- Last gear and output shaft of a mini servo: 0.71 N·m at stall, ±90°.
- Datum: z=0 at the underside of the gear teeth, on the shaft's axis.
- Driven by an 11-tooth pinion, module 0.4, 20°, shift +0.4, centres 7.2, z=−0.3 to 3.2.
- Bearings: 6 × 10 × 2.5 from z=3.4, fitted over the spline; 2.5 × 8 × 2.5 from z=−8.4.
- O-ring on Ø6 at z=6.35.
- Horn: 25-tooth spline, 5.9 across, z=7.9 to 10.8, M3 screw in the end.
- Stop ribs in the case: z=−5.8 to −2.7, from radius 4.1 outwards, met at ±90°.
- Sensor coupler: Ø2.5 with a flat 0.85 from the axis, z=−10.5 to −8.7.
- Room: end wall 5.4 from the axis; neighbouring wheels leave radius 1.69 at z=−5.6 to −4.9 and −2.3 to −0.3.
- Splashes reach the horn end.
- 50,000 a year.

Wheel, shaft, spline and stop fin are one metal injection moulding in 16MnCr5. Separate pieces would need a joint good for 0.71 N·m in very little room. The end is then faced and tapped, the wheel is hardened, the journals are ground for the bearings, and the piece is nickel plated against damp.

Centres of 7.2 at module 0.4 make 36 teeth together, so this wheel has 25. Shifted by −0.4 to suit the pinion, it is 10.46 across and clears the end wall by 0.2. The teeth carry 142 N on a 3.1 face.

The neck below is 3 across, as the neighbouring wheel passes close by. The fin, 1.2 thick, hangs from the wheel and reaches down to meet the ribs over 2.8 of height.

The M3 thread is 5 deep, and its drill runs on to 7 for the tap. Torsion at the spline's root is about 27 MPa, so the hole costs no useful strength.

The model, in build123d:

```python
"""Output gear."""

from math import acos, cos, pi, radians, sin, tan
from typing import NamedTuple
from build123d import *

DRAFT = 0.5
LEAD_IN = 0.3
FLARE = 0.15
SPLINE_TEETH, SPLINE_D, SPLINE_ROOT_D, SPLINE_LAND = 25, 5.9, 5.3, 0.12
SPLINE_FOOT_Z, SPLINE_TOP_Z = 31.8, 34.7
SPLINE_NOSE_D, SPLINE_NOSE_H, COLLAR_Z = 5.2, 0.7, 31.3
THREAD_D, THREAD_PITCH, THREAD_MOUTH_D = 3, 0.5, 3.8
THREAD_DEPTH, TAP_DRILL_DEPTH, DRILL_POINT = 5, 7, 118


class Gear(NamedTuple):
    module: float
    teeth: int
    shift: float
    tip_d: float
    thinning: float  # its share of the backlash
    gap_first: bool  # a gap, not a tooth, points to +x at mid travel
    z0: float  # underside and top of the teeth above the case bottom
    z1: float

    @property
    def root_d(self):
        return self.module * (self.teeth - 2 * DEDENDUM + 2 * self.shift)

    @property
    def face(self):
        return self.z1 - self.z0


class Bearing(NamedTuple):
    bore: float
    outside: float
    width: float
    z: float  # underside above the case bottom

    @property
    def top(self):
        return self.z + self.width


PRESSURE_ANGLE = 20
DEDENDUM, ROOT_ROUND = 1.3, 0.3  # in modules: depth under the pitch line, height of the rounded root
OUTPUT_WHEEL = Gear(0.4, 25, -0.4, 10.46, 0.015, False, 23.9, 27)
END_PLAY, END_FLOAT = 0.05, 0.2  # under each gear; in all, along each axis
UPPER_BEARING = Bearing(6, 10, 2.5, 27.3)
LOWER_BEARING = Bearing(2.5, 8, 2.5, 15.5)
SHAFT_SHOULDER_D, NECK_D, SHAFT_FOOT_Z = 6.8, 3, 13.4
SHAFT_SHOULDER_Z = (LOWER_BEARING.top + END_PLAY, UPPER_BEARING.z + END_PLAY - END_FLOAT)
SHAFT_FLAT, SHAFT_FLAT_L = 0.85, 2  # from the axis; length
STOP_FIN_W, STOP_FIN_R, STOP_FIN_Z = 1.2, 5.15, 18.4  # the fin reaches down nearly to the foot of the case's stop ribs, so that they are met where the case's side walls back them


def lean(height):
    """How far a drafted wall leans in over that height."""
    return height * tan(radians(DRAFT))


def level(z):
    return Plane.XY.offset(z)


def polar(r, angle):
    return r * cos(angle), r * sin(angle)


def flank(gear):
    """(radius, angle from the tooth's middle) up one involute flank."""
    alpha = radians(PRESSURE_ANGLE)
    pitch_r = gear.module * gear.teeth / 2
    thickness = gear.module * (pi / 2 + 2 * gear.shift * tan(alpha)) - gear.thinning

    def half_angle(r):
        roll = acos(min(pitch_r * cos(alpha) / r, 1))
        return thickness / (2 * pitch_r) + tan(alpha) - alpha - tan(roll) + roll

    foot_r = gear.root_d / 2 + ROOT_ROUND * gear.module
    return [(r, half_angle(r)) for r in (foot_r + (gear.tip_d / 2 - foot_r) * k / 6 for k in range(7))]


def teeth(gear, z):
    """The plan of a spur gear at height z."""
    points = flank(gear)
    (foot_r, foot_a), (tip_r, tip_a), step = points[0], points[-1], 2 * pi / gear.teeth
    with BuildSketch(level(z)) as plan:
        with BuildLine():
            for a in ((k + gear.gap_first / 2) * step for k in range(gear.teeth)):
                Spline([polar(r, a - half) for r, half in points])
                ThreePointArc(polar(tip_r, a - tip_a), polar(tip_r, a), polar(tip_r, a + tip_a))
                Spline([polar(r, a + half) for r, half in reversed(points)])
                ThreePointArc(polar(foot_r, a + foot_a), polar(gear.root_d / 2, a + step / 2), polar(foot_r, a + step - foot_a))
        make_face()
    return plan.sketch


def spline_points():
    """Corners of the serration, two at each tip and two at each root."""
    step = 2 * pi / SPLINE_TEETH
    tip, root = SPLINE_LAND / SPLINE_D, step / 2 - SPLINE_LAND / SPLINE_ROOT_D
    tooth = [(SPLINE_ROOT_D, -root), (SPLINE_D, -tip), (SPLINE_D, tip), (SPLINE_ROOT_D, root)]
    return [polar(d / 2, k * step + a) for k in range(SPLINE_TEETH) for d, a in tooth]


def section(points):
    """A half section through (radius, z) points, to be revolved about z."""
    with BuildSketch(Plane.XZ) as half:
        with BuildLine():
            Polyline(points, close=True)
        make_face()
    return half.sketch


def output_gear(journal_stock=0, end_stock=0):
    """Wheel, shaft and spline before the thread is cut; z = 0 is the underside of the wheel."""
    upper_r, lower_r, z0 = UPPER_BEARING.bore / 2 + journal_stock, LOWER_BEARING.bore / 2 + journal_stock, OUTPUT_WHEEL.z0
    neck_z, shoulder_z = SHAFT_SHOULDER_Z
    top = SPLINE_TOP_Z + end_stock
    taper = lean(COLLAR_Z - shoulder_z) if journal_stock else 0
    profile = [
        (0, SHAFT_FOOT_Z), (lower_r - LEAD_IN, SHAFT_FOOT_Z), (lower_r, SHAFT_FOOT_Z + LEAD_IN), (lower_r + taper, neck_z), (NECK_D / 2 - lean(z0 - neck_z) / 2, neck_z),
        (NECK_D / 2, z0), (SHAFT_SHOULDER_D / 2, z0), (SHAFT_SHOULDER_D / 2, shoulder_z), (upper_r + taper, shoulder_z), (upper_r, COLLAR_Z),
        (SPLINE_D / 2, SPLINE_FOOT_Z), (SPLINE_D / 2, SPLINE_TOP_Z - SPLINE_NOSE_H), (SPLINE_NOSE_D / 2, SPLINE_TOP_Z)]
    profile += [(SPLINE_NOSE_D / 2, top), (0, top)] if end_stock else [(0, top)]
    with BuildPart() as gear:
        revolve(section([(r, z - z0) for r, z in profile]))
        with BuildSketch(level(top - z0)):
            Circle(SPLINE_D)
            Polygon(spline_points(), align=None, mode=Mode.SUBTRACT)
        extrude(amount=SPLINE_FOOT_Z - top, mode=Mode.SUBTRACT)

        # Wheel, stop fin and the flat for the coupler
        extrude(teeth(OUTPUT_WHEEL, 0), OUTPUT_WHEEL.face)
        with BuildSketch():
            RectangleRounded(STOP_FIN_R, STOP_FIN_W, FLARE, align=(Align.MIN, Align.CENTER))
        extrude(amount=STOP_FIN_Z - z0, taper=DRAFT)
        with Locations((SHAFT_FLAT, 0, SHAFT_FOOT_Z - z0)):
            Box(NECK_D, NECK_D, SHAFT_FLAT_L, align=(Align.MIN, Align.CENTER, Align.MIN), mode=Mode.SUBTRACT)
    return gear.part


top, core_r = SPLINE_TOP_Z - OUTPUT_WHEEL.z0, (THREAD_D - THREAD_PITCH) / 2
point = core_r / tan(radians(DRILL_POINT / 2))
with BuildPart() as gear:
    add(output_gear())

    # M3 for the horn's screw
    revolve(section([
        (0, top), (THREAD_MOUTH_D / 2, top), (THREAD_D / 2, top - (THREAD_MOUTH_D - THREAD_D) / 2), (THREAD_D / 2, top - THREAD_DEPTH),
        (core_r, top - THREAD_DEPTH), (core_r, top - TAP_DRILL_DEPTH), (0, top - TAP_DRILL_DEPTH - point)]), mode=Mode.SUBTRACT)

result = gear.part
```
